A robot's touch screen has a flat ABS front frame and a formed plastic back cover, and these pieces join the two. Measured from the frame's rear face, the cover's inner face lies 29 mm behind it, and the cover is 3 mm thick. An M3 x 8 screw comes through the cover at each place, into a brass insert 6 mm long and 4 mm across, with knurls that stand proud of that. The display's pocket in the frame begins 20 mm to one side of the screw's axis. Staff lean on and tug at the frame: allow 50 N, shared by four. Technicians open the cover for repairs, so the thread has to last. With four to a robot, we need 800 a year.

ABS bonds to ABS almost as one piece, so the boss is 12 mm ABS rod, sawn to 29 mm and glued by its end to the frame. A routed frame with 29 mm towers of its own would waste most of a thick sheet.

The free end has a 4 mm hole, 9 mm deep, for the brass insert, which is melted in. The screw reaches 5 mm past the cover, and the depth beyond the insert takes up displaced plastic.

A 12 mm diameter leaves 4 mm of wall round the insert, so melting it in doesn't bulge the rod, and stays 14 mm clear of the display's pocket. The bond has 113 mm²; a quarter of the 50 N tug loads it with 0.11 MPa when it pulls straight off. A sideways tug, with the cover holding the free end 29 mm away, bends the bond with up to 2.1 MPa, still a small part of the 40 MPa or so that ABS bears.

CAD program (CadQuery, mm):

```python
"""Screen boss. Bonded to the front frame; holds a brass insert.

z = 0 is the free end, at the cover's inner face; the frame's rear face is at z = 29.
"""

import cadquery as cq

WALL = 3  # formed covers
BACK_DEPTH = 32
BOSS_D = 12

boss = (
    cq.Workplane("XY")
    .circle(BOSS_D / 2)
    .extrude(BACK_DEPTH - WALL)
    .faces("<Z")
    .workplane()
    .hole(4, 9)
)

result = boss
```
